A servo's second gear turns directly above the motor, where a fixed hood covers the motor's pinion. This wheel must reach its drive low down, yet be carried above the hood. Heights are from the deck.

- Hood: 7.2 mm across, up to 3.8 mm. On it stands a tower 4 mm across, up to 6.0 mm. Neither may be touched.
- A steel pinion rests on the tower and carries the wheel on ten tooth tips of 4.06 mm diameter, from 6.0 to 8.0 mm. Torque 0.10 N m.
- Driving pinion: 10 teeth, module 0.3, 20°, shift +0.4, thinned 0.015 mm, 9.0 mm away, from 2.1 to 4.1 mm. Backlash 0.055 mm.
- On that same axis a wide wheel turns below 2.1 mm, a 7.4 mm pinion from 4.1 mm, and another wide wheel from 8.4 mm.
- Gears float by 0.25 mm.
- Speed: about 620 rpm.

The drive comes in below the top of the hood and the seat lies above it, so the wheel is shaped like a hat.

Its toothed brim has 50 teeth, is 1.2 mm thick and lies from 2.5 to 3.7 mm above the deck. That leaves 0.4 mm to the wheel below and to the pinion above. At stall the teeth carry only 0.10 N m / 7.5 mm, about 13 N.

The crown is 9.4 mm across at its foot and passes the 7.4 mm pinion by 0.6 mm. Inside it is 7.8 mm, 0.3 mm a side round the hood, then narrows in a cone over the tower. The 4 mm bore is 1.9 mm long. The hat's ceiling sits 0.1 mm above the tower's top, so the steel pinion takes the thrust.

It is turned from brass bar in two holdings: hollow, bore and rim first, then the crown. The tooth roots lie at 7.0 mm radius, well outside the crown, so the hob runs clear.

The model, in CadQuery:

```python
"""Second wheel. Hat-shaped: it covers the hood of the deck.

z = 0 is the underside of the brim, 2.5 mm above the deck. FIRST_Z, TOWER_Z and the like count from 25 mm below the deck.
"""

import math
import cadquery as cq

STAGE_2 = (0.3, 10, 50, 0.055)
PRESSURE_ANGLE, SHIFT, PINION_THINNING = 20, 0.4, 0.015  # the rest of the backlash comes off the wheel's teeth
WHEEL_GAP, PROUD = 0.4, 0.1  # between wheels that overlap; how far a thrust face stands out
EDGE = 0.1  # broken edge of small turned pieces
FIRST_FACE, SECOND_FACE, OUTPUT_FACE = 1, 1.2, 3.9
SECOND_BORE = 4
FIRST_Z = 26.1
SECOND_Z = FIRST_Z + FIRST_FACE + WHEEL_GAP
THIRD_Z = SECOND_Z + SECOND_FACE + WHEEL_GAP
HAT_TOP_Z = THIRD_Z + OUTPUT_FACE
HAT_D, HAT_INSIDE_D, HAT_SKIRT, HAT_TOP_D, HAT_CEILING_D = 9.4, 7.8, 1.7, 6.2, 5
TOWER_Z = 31


def tan(degrees):
    return math.tan(math.radians(degrees))


def cos(degrees):
    return math.cos(math.radians(degrees))


def tip_radius(module, teeth, shift, *_):
    return module * (teeth / 2 + 1 + shift)


def tooth_gap(length, module, teeth, shift, backlash, angle=PRESSURE_ANGLE):
    """The room between two involute teeth, centred on x and open past the tips."""
    pitch = module * teeth / 2
    base, root, tip = pitch * cos(angle), pitch + module * (shift - 1.25), tip_radius(module, teeth, shift) + 0.02

    def flank(r, side):
        lean = math.acos(min(base / r, 1))
        tooth = (module * (math.pi / 2 + 2 * shift * tan(angle)) - backlash) / (2 * pitch) + tan(angle) - math.radians(angle) - math.tan(lean) + lean
        return r * math.cos(math.pi / teeth - tooth), side * r * math.sin(math.pi / teeth - tooth)

    # the root lies inside the base circle, so each flank starts with a straight piece
    radii = [base + (tip - base) * (k / 4) ** 1.5 for k in range(5)]
    return (
        cq.Workplane("XY")
        .moveTo(*flank(root, -1))
        .lineTo(*flank(base, -1))
        .spline([flank(r, -1) for r in radii[1:]], includeCurrent=True)
        .threePointArc((tip, 0), flank(tip, 1))
        .spline([flank(r, 1) for r in radii[-2::-1]], includeCurrent=True)
        .lineTo(*flank(root, 1))
        .threePointArc((root, 0), flank(root, -1))
        .close()
        .extrude(length)
    )


def half_tooth(teeth):
    return 180 / teeth


def wheel_of(stage):
    return stage[0], stage[2], -SHIFT, round(stage[3] - PINION_THINNING, 3)


HAT_H, HAT_CEILING = HAT_TOP_Z - SECOND_Z, TOWER_Z + PROUD - SECOND_Z
WHEEL = wheel_of(STAGE_2)
TEETH = WHEEL[1]

# turned blank: up the outside, then down the bore, which has a lead-in at its top
blank = (
    cq.Workplane("XZ")
    .polyline(
        [
            (tip_radius(*WHEEL), 0),
            (tip_radius(*WHEEL), SECOND_FACE),
            (HAT_D / 2, SECOND_FACE),
            (HAT_D / 2, HAT_SKIRT + 0.5),
            (HAT_TOP_D / 2, HAT_CEILING + 0.5),
            (HAT_TOP_D / 2, HAT_H),
            (SECOND_BORE / 2 + EDGE, HAT_H),
            (SECOND_BORE / 2, HAT_H - EDGE),
            (SECOND_BORE / 2, HAT_CEILING),
            (HAT_CEILING_D / 2, HAT_CEILING),
            (HAT_INSIDE_D / 2, HAT_SKIRT),
            (HAT_INSIDE_D / 2, 0),
        ]
    )
    .close()
    .revolve(360, (0, 0, 0), (0, 1, 0))
)

# what the hob takes out; a tooth stands on x
gap = tooth_gap(HAT_H, *WHEEL).val()
gaps = (
    cq.Workplane("XY")
    .polarArray(0, half_tooth(TEETH), 360, TEETH)
    .eachpoint(lambda place: gap.moved(place))
)

result = blank.cut(gaps)
```
